The control cover of a pool robot has a switch insert and three light pipes cemented into its face. A printed label goes over them, names the controls and gives the joints a second barrier against rain. The cover will be recessed to suit it.

From a point on the face's centreline, 54 mm below its upper edge, u across and v up, in mm:

- Switch insert: u −25 to 29, v −16.5 to 11.5. Its knob, 8 x 7, slides 12 along u about (0, −2.5).
- Light pipes: 6.6 across, bevelled to 6 at the face, at u 0 and ±19.5, v 21.5, each with a raised eye 4.4 across and 0.5 high.
- Screw recesses, 7.6 across: (0, 49.2), (±28.5, 49.2), (±87, 47.6), (±102, 1.3), (±111, −45.5), (±36.5, −51.6), (0, −51.6).
- Wet fingers, sun, chlorine, 0 to 54 °C.
- 10,000 a year.

Paper or vinyl would suffer in sun and chlorine. Polyester film keeps its size and can carry the print. Plain polyester yellows and turns brittle in sun, so it must be a UV-stabilised outdoor grade, printed on its back, where fingers can't wear the ink. At 0.5 mm it matches the raised eyes, so the face ends up level.

It is self-adhesive and die-cut in one stroke. The windows are 4.7 mm across, 0.3 mm over the eyes. That leaves a ring about 0.65 mm wide stuck to each pipe's shoulder, and the film covers the cemented joint. The knob's slot is 20.8 x 7.6 mm: the knob sweeps 20 x 7 mm, and the rest keeps it from rubbing the film's edge.

The outline fills the face inside the screws, so the screws come out without disturbing it. It passes the three nearest recesses, at the lower edge, by 1 mm, which leaves little room for a label laid crooked. The cover's recess has to guide it. With 0.2 mm of play round the label, that recess leaves a rim of 0.8 mm beside those three screws. This sets the label's lower edge at v −46.8: 0.7 mm further down, the rim would be only 0.1 mm, too thin to mould. The cover's designer is asked to end the recess at v −47 to match.

The model, in build123d:

```python
"""Label."""

import functools
import math
from build123d import *

LABEL = [(45, -46.8, 6), (60, -40.5, 6), (106.5, -40.5, 3), (84.5, 41, 3)]  # the lower edge leaves the cover a rim of 0.8 beside its screws
LABEL_T = 0.5
INDICATORS = [(u, 21.5) for u in (-19.5, 0, 19.5)]
INDICATOR_D = 4.4
SLIDER_V = -2.5
SLIDER_TRAVEL = 12
KNOB = (8, 7)


def rounded(corners, plane=Plane.XY):
    """A closed wire through corners (u, v) or (u, v, radius)."""
    points, runs, edges = [Vector(*c[:2]) for c in corners], [], []
    for k, (p, c) in enumerate(zip(points, corners)):
        run = [p]
        if len(c) > 2 and c[2]:
            a, b = (points[k - 1] - p).normalized(), (points[(k + 1) % len(points)] - p).normalized()
            half = math.radians(a.get_angle(b)) / 2
            run = [p + a * (c[2] / math.tan(half)), p + (a + b).normalized() * (c[2] / math.sin(half) - c[2]), p + b * (c[2] / math.tan(half))]
        runs.append([plane.from_local_coords(q) for q in run])
    for run, following in zip(runs, runs[1:] + runs[:1]):
        if len(run) == 3:
            edges.append(Edge.make_three_point_arc(*run))
        edges.append(Edge.make_line(run[-1], following[0]))
    return Wire(edges)


def outline(corners, plane=Plane.XY):
    return Face(rounded(corners, plane))


def rect(u0, u1, v0, v1, radius=0):
    return [(u0, v0, radius), (u1, v0, radius), (u1, v1, radius), (u0, v1, radius)]


def symmetric(half):
    return half + [(-c[0], *c[1:]) for c in half[::-1]]


def knob_slot(play):
    half, side = (SLIDER_TRAVEL + KNOB[0]) / 2 + play, KNOB[1] / 2 + 0.2 + play / 4
    return rect(-half, half, SLIDER_V - side, SLIDER_V + side, 0.8)


def label_cuts():
    """The knob's slot, and the diameter of the lamp windows."""
    return knob_slot(0.4), INDICATOR_D + 0.3


@functools.cache
def make_label():
    slot, window = label_cuts()
    with BuildPart() as label:
        with BuildSketch():
            add(outline(symmetric(LABEL)))
            add(outline(slot), mode=Mode.SUBTRACT)
            with Locations(*INDICATORS):
                Circle(window / 2, mode=Mode.SUBTRACT)
        extrude(amount=LABEL_T, dir=(0, 0, 1))
    return label.part


result = make_label()
```
